This shaft turns the glue nozzle of a benchtop robot. Heights count from the lower face of its lower bearing. Two bearings of 20 mm bore and 12 mm width fill the stretch from 0 to 82 mm with a sleeve between them, and a 6 mm high M20 x 1 locknut above must draw the inner rings together. A belt pulley of 20 mm bore sits just below the bearings, its set screw at -7.7 mm. A tool clamp of 15 mm bore grips from -188 to -154 mm. On top, a loose ring, 4 mm thick with a 15.3 mm bore, must turn freely under a disc held by two M3 screws 7 mm apart. The tool weighs 5 kg, centred 60 mm off the axis, and the drive gives up to 1.2 N m. 300 a year.

I start from ground, hardened 20 mm bar, because its surface already fits bearings and pulley. Only the ends and one groove need turning.

The lower 69 mm go down to 15 mm for the tool clamp, with a cone into the full diameter. The tool's 49 N at 60 mm bends this neck with 2.9 N m, which is 9 MPa. The top is turned to 15 mm over 4.6 mm, so the shoulder and the disc leave the 4 mm ring 0.3 mm of play on either side.

The lower bearing needs something to rest on. A collar would mean thicker bar turned down over nearly its whole length, so I cut a groove, 19 mm in diameter and 1.3 mm wide, for a circlip. The locknut draws both inner rings and the sleeve down onto it; its thread starts 1.5 mm inside the upper bearing, so the nut can always close.

A flat, 6 mm long and 0.6 mm deep, takes the pulley's set screw. The overall length is 292.6 mm.

The model, in FreeCAD:

```python
"""R shaft. Ground bar, turned down for the tool's clamp and for the stop ring; a KM4 locknut on its M20 x 1 thread draws the inner rings down on a circlip.
z = 0 is the shaft's lower end; the lower face of the lower bearing, from which the brief counts, lies at z = 199.
HOUSING_LOW, BEARING_LOW, BEARING_TOP and SHAFT_LOW count from a level 72 mm above the shaft's lower end."""

import FreeCAD as App
import Part
from FreeCAD import Vector

HOUSING_LOW = 125
BEARING_LOW = HOUSING_LOW + 2
R_BEARING = (20, 42, 12)
R_BEARING_SPAN = 70
BEARING_TOP = BEARING_LOW + R_BEARING_SPAN + R_BEARING[2]
LOCKNUT_H = 6
STOP_RING_T = 4
STOP_RING_PLAY = 0.3
R_FLAG_SCREWS = 7
SHAFT_D = R_BEARING[0]
SHAFT_END_D = 15
SHAFT_LOW = -72
SHAFT_NECK = 69
SHAFT_CHAMFER = 0.7
SHAFT_SHOULDER = BEARING_TOP + LOCKNUT_H + 1 - SHAFT_LOW
SHAFT_L = SHAFT_SHOULDER + STOP_RING_T + 2 * STOP_RING_PLAY
SHAFT_FLAT = (191.5, 6, 0.6)  # middle, length and depth of the seat for the pulley's set screw
SHAFT_GROOVE = (19, BEARING_LOW - SHAFT_LOW, 1.3)  # diameter, upper flank and width, for a DIN 471 circlip
PITCH = {3: 0.5, 4: 0.7, 5: 0.8, 6: 1, 8: 1.25, 10: 1.5}
SIDES = (-1, 1)


def block(x0, x1, y0, y1, z0, z1):
    return Part.makeBox(x1 - x0, y1 - y0, z1 - z0, Vector(x0, y0, z0))


def holes(points, d, depth):
    return [Part.makeCylinder(d / 2, depth, Vector(x, y, z - depth)) for x, y, z in points]


def tapped(points, m, depth):
    """Blind threads; the core hole runs on for three pitches."""
    return holes(points, m, depth) + holes(points, m - PITCH[m], depth + 3 * PITCH[m])


def turned(points):
    """Revolves an outline of (radius, z) about the z axis."""
    section = Part.makePolygon([Vector(x, 0, z) for x, z in [*points, points[0]]])
    return Part.Face(section).revolve(Vector(0, 0, 0), Vector(0, 0, 1), 360)


(middle, length, depth), (groove, flank, width) = SHAFT_FLAT, SHAFT_GROOVE
r, end, c = SHAFT_D / 2, SHAFT_END_D / 2, SHAFT_CHAMFER
shaft = turned([(0, 0), (end - c, 0), (end, c), (end, SHAFT_NECK), (r, SHAFT_NECK + r - end), (r, SHAFT_SHOULDER - c), (r - c, SHAFT_SHOULDER),
                (end, SHAFT_SHOULDER), (end, SHAFT_L - c), (end - c, SHAFT_L), (0, SHAFT_L)])
shaft = shaft.cut(block(-SHAFT_D, SHAFT_D, -SHAFT_D, depth - r, middle - length / 2, middle + length / 2))
shaft = shaft.cut(turned([(groove / 2, flank - width), (SHAFT_D, flank - width), (SHAFT_D, flank), (groove / 2, flank)]))
for hole in tapped([(0, a * R_FLAG_SCREWS / 2, SHAFT_L) for a in SIDES], 3, 7):
    shaft = shaft.cut(hole)

result = shaft.removeSplitter()
Part.show(result)
```
